The discharge end of a barn robot's sand hopper has two upright cheeks. This bar joins them low at the front, holds the top of a hood and carries an obstacle sensor.

Datum: middle of the hood's back face, at the height of its bolts; x across, y rearward, z up.
- Cheeks: inner faces at x = ±223, 2 mm stainless sheet, front edges at y = 0.
- Hood: four M6 bolts at x = ±54 and ±190, z = 0, put in from the front; nobody can reach behind. Its top edge, at z = 19, is notched 60 wide down to z = -1 for the sensor.
- Sensor: body 80 wide, 24 deep and 25 high, hung by two M4 screws at x = ±30, y = 17, its top at z = 25. Its face, 58 wide, from z = 0 to 12, looks forward through the bar.
- Sand falls behind y = 52.
- Load: 300 N downward through the hood, from the loaded conveyor below.
- Damp air with ammonia.
- 60 a year.

Two jobs at right angles, a face for the hood and a shelf for the sensor, make this an angle. I laser-cut it from 2 mm 304, which stands the ammonia, and fold it once: a 40 mm web in front and a 26 mm flange on top. It is 446 mm long, so it fits between the cheeks and is welded to them.

The hood's bolts need threads that stay put, so the web has four 8.7 mm holes for pressed-in M6 nuts. The flange has two 4.5 mm holes for the sensor's screws. A 60 × 15 window lets the sensor's 58 × 12 face through with 1 mm at each side.

That window is the weak place. With all 300 N at mid-length the bending moment is 300 × 446 / 4 = 33 N m. The strip under the window, 12 × 2, works about 31 mm below the upper part, so it carries 1,080 N, or 45 MPa.

The part in FreeCAD (millimetres):

```python
"""Nose bar. The brief's datum lies at (0, 78, 27) here; the axes run the same way."""

import math

import FreeCAD as App
import Part
from FreeCAD import Vector

X, Y, Z = Vector(1, 0, 0), Vector(0, 1, 0), Vector(0, 0, 1)
SIDES = (-1, 1)
WALL_T = 2
PLATE_T = 3
RELIEF = 5
CLEAR = {2.5: 3, 3: 3.4, 4: 4.5, 5: 5.5, 6: 6.6, 8: 9, 10: 11, 16: 17}
CLINCH_SHANK = 8.7
HEAD_HALF = 225  # from the middle to the cheeks' outer faces
HEAD_INNER = HEAD_HALF - WALL_T
HOOD_Y = 76
HOOD_TOP = 46
HOOD_TOP_BOLTS = [Vector(x, HOOD_Y, 27) for x in (-190, -54, 54, 190)]
SIGHT_W, SIGHT_Z = 60, 26  # width and lower edge of the window through which the obstacle sensor looks ahead
AHEAD_Y = 95
NOSE_Y, NOSE_LOW, NOSE_TOP, NOSE_DEEP = HOOD_Y + WALL_T, 14, 54, 26
AHEAD_SCREWS = [Vector(side * SIGHT_W / 2, AHEAD_Y, NOSE_TOP - WALL_T) for side in SIDES]
HOLDER_T = 6


def bend_radius(t):
    return t if t < PLATE_T else t + 1 if t < HOLDER_T else 1.5 * t


def folded(t, x, y, z, deep, low):
    """Section of a folded sheet: a flange runs back from the bend at y, z, and a wall runs down from it."""
    inner = bend_radius(t)
    outer = inner + t
    cy, cz = y + outer, z - outer  # the bend's centre
    c = math.sqrt(0.5)

    def bend(r):
        return Part.Arc(Vector(x, cy, cz + r), Vector(x, cy - r * c, cz + r * c), Vector(x, cy - r, cz)).toShape()

    return Part.Face(Part.Wire([
        Part.makeLine(Vector(x, y + deep, z), Vector(x, cy, z)),
        bend(outer),
        Part.makeLine(Vector(x, y, cz), Vector(x, y, low)),
        Part.makeLine(Vector(x, y, low), Vector(x, y + t, low)),
        Part.makeLine(Vector(x, y + t, low), Vector(x, y + t, cz)),
        bend(inner).reversed(),
        Part.makeLine(Vector(x, cy, z - t), Vector(x, y + deep, z - t)),
        Part.makeLine(Vector(x, y + deep, z - t), Vector(x, y + deep, z)),
    ]))


def holes(points, way, d, reach=9):
    """Holes that reach both ways from their points."""
    return [Part.makeCylinder(d / 2, 2 * reach, p - way * reach, way) for p in points]


bar = folded(WALL_T, -HEAD_INNER, NOSE_Y, NOSE_TOP, NOSE_DEEP, NOSE_LOW).extrude(X * (2 * HEAD_INNER))
sight = Part.makeBox(SIGHT_W, WALL_T, HOOD_TOP - RELIEF - SIGHT_Z, Vector(-SIGHT_W / 2, NOSE_Y, SIGHT_Z))
bar = bar.cut(holes(HOOD_TOP_BOLTS, Y, CLINCH_SHANK) + holes(AHEAD_SCREWS, Z, CLEAR[4]) + [sight])

result = bar
Part.show(result)
```
